A robot's levelling rod, 1,400 mm between its eyes, is made in two halves that bolt together in the middle. This part ends each half. It is fixed for good to a steel tube of 60 × 5 mm, which stops 6 mm short of the joint's plane, and it faces an identical piece. The rod pushes and pulls with 6.7 kN. The halves must come apart and go back with the same length and twist, since the eyes are bored only once the rod is together. 600 a year; painted, for a dusty hall.

Length and twist must repeat, so the joint needs flat faces for one and dowels for the other. I cut a rectangle of 140 × 128 mm from 20 mm S355 plate by laser; it welds readily to the tube.

The middle is bored to 60.1, so the tube stands 14 mm deep in the plate and is held square while it is welded. The last 6 mm stay empty, and a weld inside them doesn't reach the joint's face.

Four M12 bolts sit at 104 × 92 mm. Each carries 6.7 / 4 = 1.7 kN, about 40 mm outside the tube, which bends a 60 mm strip of the plate with some 17 MPa.

Two Ø10 dowel holes, 96 mm apart, fix the twist. Welding would move them, so they are reamed through both flanges after welding, with the rod bolted up. One sits 52 mm off the middle, the other 44. With both at 52, a half also goes back turned by 180°, and then the eyes no longer line up as they were bored. At 52 and 44, the dowels enter a turned half only if it sits 8 mm aside: its bolt holes then miss by as much, and no bolt goes in.

CAD program (CadQuery, mm):

```python
"""Rod flange; z = 0 on the tube's side, the joint's face at z = 20."""

import cadquery as cq

CLEARANCE = {12: 13.5}
ROD_D = 60
ROD_FLANGE = (140, 128, 20)
ROD_FLANGE_BOLTS = (104, 92)
ROD_FLANGE_DOWELS = [(-52, 0), (44, 0)]  # not evenly about the middle, so that no half goes back turned by 180 degrees
BORE_D = ROD_D + 0.1
LEAD = 1

result = (
    cq.Workplane("XY")
    .box(*ROD_FLANGE, centered=(True, True, False))
    .edges("|Z")
    .fillet(14)
    .faces(">Z")
    .workplane(origin=(0, 0, 0))
    .cskHole(BORE_D, BORE_D + 2 * LEAD, 90)
    .pushPoints([(0, 0)])
    .rect(*ROD_FLANGE_BOLTS, forConstruction=True)
    .vertices()
    .hole(CLEARANCE[12])
    .pushPoints(ROD_FLANGE_DOWELS)
    .hole(10)
)
```
